A survey drone's fuel tank and ignition are reached through an opening in the top of its tail, and this part closes it flush. The opening runs from y 338 to 612 mm, its side edges falling from z 400 to 378, with corner radii of 25 in front and 20 behind; the body there narrows from about 238 to 160 mm wide and its crown drops from z 440 to 412. Ledges inside the edge hold four M3 threads, at y 347 (x ±38) and y 603 (x ±26); air suction may reach 40 N, petrol gets spilt on it, and 100 are needed a year.

The cover must continue a double-curved body, resist petrol and come off often. I form it from the 1.5 mm PET sheet that suits petrol, in a hollow tool, so the visible face is the accurate one. It is then trimmed to its outline.

The edge stands 0.3 mm inside the nominal outline, which leaves room for paint and for growth in the sun. It wraps down both sides as one arched piece, and that curve stiffens it without ribs.

Ten 3.4 mm holes take the M3 screws, square to the surface. At 40 N of suction each screw holds about 4 N, which is little. Four of the holes sit near the front and rear edges, where air would lift the sheet first.

With those four alone, the long side edges would hang free about 70 mm down the sheet from the screws. 40 N over some 50,000 mm² is 0.0008 N/mm², and such an overhang of 1.5 mm PET (2,400 N/mm²) lifts by at least 0.0008 × 70⁴ / (8 × 2,400 × 0.28) = 3.6 mm, so the cover wouldn't stay shut along its sides. Three more holes on each side, about 9 mm from the edge, hold it down: at y 380 (x ±99, z 404), y 475 (x ±87, z 397) and y 570 (x ±74, z 389). One at mid-length alone would leave the corners free, some 130 mm away. Between screws 96 mm apart even a flat strip bows by only 5 × 0.0008 × 96⁴ / (384 × 2,400 × 0.28) = 1.3 mm, less than the sheet's thickness. The price is ten screws to undo instead of four. The ledges hold only the first four threads, so I ask their designer for six more M3 threads under these holes, square to the surface; without them the side screws have nothing to bite on.

The part in CadQuery (millimetres):

```python
"""Rear hatch."""

import math
import cadquery as cq

SEAM = 0.3  # gap on each side of a hatch's or cover's seam
CLEAR = {2: 2.4, 3: 3.4, 4: 4.5, 5: 5.5}  # clearance holes
FUSELAGE = [(y, half, top, bottom, (top + bottom) / 2, full) for y, half, top, bottom, full in (
    # y, half width, top, bottom, fullness (2 is an ellipse)
    (-882, 0, 305, 305, 2), (-868, 28, 330, 281, 2), (-820, 64, 364, 254, 2.05), (-740, 103, 404, 232, 2.1),
    (-600, 141, 458, 214, 2.25), (-400, 156, 494, 208, 2.4), (-200, 154, 497, 209, 2.6), (0, 146, 478, 212, 2.8),
    (200, 134, 453, 219, 2.8), (400, 112, 434, 238, 2.8), (600, 82, 413, 262, 2.5), (740, 56, 392, 283, 2.3))]
FUSELAGE_WALL = 1.5
FUSELAGE_STEP = 45
REAR_HATCH = [(338, 480, 0), (338, 400, 25), (612, 378, 20), (612, 480, 0)]
REAR_HATCH_SCREWS = [(347, 72), (380, 38), (475, 38), (570, 37.5), (603, 72)]  # y, angle round the section on the port side; the middle three hold the side edge down


def closed_curve(points):
    count = len(points)
    return cq.Edge.makeSpline([cq.Vector(*p) for p in points], periodic=True, parameters=[k / count for k in range(count + 1)])


def blend(rows, y):
    """A hull's sizes at y, on smooth curves through its rows that close round at the nose."""
    s = [math.sqrt(r[0] - rows[0][0]) for r in rows]
    v = math.sqrt(max(y - rows[0][0], 0))
    k = min(sum(a <= v for a in s) - 1, len(s) - 2)
    h = s[k + 1] - s[k]
    t = (v - s[k]) / h

    def slope(i, c):
        p, q = ((rows[j + 1][c] - rows[j][c]) / (s[j + 1] - s[j]) for j in (max(i - 1, 0), min(i, len(s) - 2)))
        return 2 * p * q / (p + q) if p * q > 0 else 0

    return [(1 - t) ** 2 * ((1 + 2 * t) * rows[k][c] + t * h * slope(k, c)) + t * t * ((3 - 2 * t) * rows[k + 1][c] + (t - 1) * h * slope(k + 1, c)) for c in range(1, 6)]


def hull_row(rows, y, inset=0.0):
    """Half width, top, bottom, widest line and fullness at y, `inset` under the outer face."""
    near = [(blend(rows, y + inset * math.sin(a)), inset * math.cos(a)) for a in (math.radians(d) for d in range(-84, 85, 6))] if inset else [(blend(rows, y), 0)]
    return (min(r[0] - d for r, d in near), min(r[1] - d for r, d in near), max(r[2] + d for r, d in near), *blend(rows, y)[3:])


def hull_point(row, angle):
    half, top, bottom, mid, full = row
    c, s = math.cos(math.radians(angle)), math.sin(math.radians(angle))
    r = (abs(c) ** full + abs(s) ** full) ** (-1 / full)
    return half * r * c, mid + (top - mid if s > 0 else mid - bottom) * r * s


def hull_stations(rows, inset, step):
    nose, end = rows[0][0] + inset, rows[-1][0] - 6
    stations = [nose + d for d in (0.2, 0.9, 2.2, 4.5, 8, 13, 20, 29, 41, 56, 75, 100, 130, 165) if d < 4 * step]
    count = round((end - stations[-1]) / step)
    return stations + [stations[-1] + (end - stations[-1]) * k / count for k in range(1, count + 1)]


def hull(rows, inset, step, seam):
    """The body lofted through a hull's sections; seam: the angle at which each section starts."""
    sections = []
    for y in hull_stations(rows, inset, step):
        row = hull_row(rows, y, inset)
        points = [(x, y, z) for x, z in (hull_point(row, seam + 360 * k / 32) for k in range(32))]
        sections.append(cq.Wire.assembleEdges([closed_curve(points)]))
    return cq.Workplane(obj=cq.Solid.makeLoft(sections))


def fuselage(inset=0.0, seam=180):
    return hull(FUSELAGE, inset, FUSELAGE_STEP, seam)


def on_fuselage(y, angle):
    """A plane on the fuselage's outer face, with z pointing out of it."""
    def at(y, angle):
        x, z = hull_point(hull_row(FUSELAGE, y), angle)
        return cq.Vector(x, y, z)
    along, across = at(y + 1, angle) - at(y - 1, angle), at(y, angle - 0.5) - at(y, angle + 0.5)
    return cq.Plane(at(y, angle), across, across.cross(along))


def across(corners, grow=0.0):
    """A hatch's outline in side view, (y, z), grown all round and carried right across the fuselage."""
    body = (
        cq.Workplane("YZ", origin=(-200, 0, 0))
        .polyline([c[:2] for c in corners])
        .close()
        .offset2D(grow, "intersection")
        .extrude(400)
    )
    for y, z, radius in corners:
        if radius:
            body = body.edges(cq.selectors.NearestToPointSelector((0, y, z))).fillet(radius + grow)
    return body


corners = REAR_HATCH
screws = REAR_HATCH_SCREWS
seam = 270

result = (
    fuselage(0, seam)
    .intersect(across(corners, -SEAM))
    .cut(fuselage(FUSELAGE_WALL, seam))
)

# Each on the port side, then its starboard mate.
for screw in screws:
    hole = cq.Workplane(on_fuselage(*screw)).workplane(offset=-5).circle(CLEAR[3] / 2).extrude(7)
    result = result.cut(hole).cut(hole.mirror("YZ"))
```
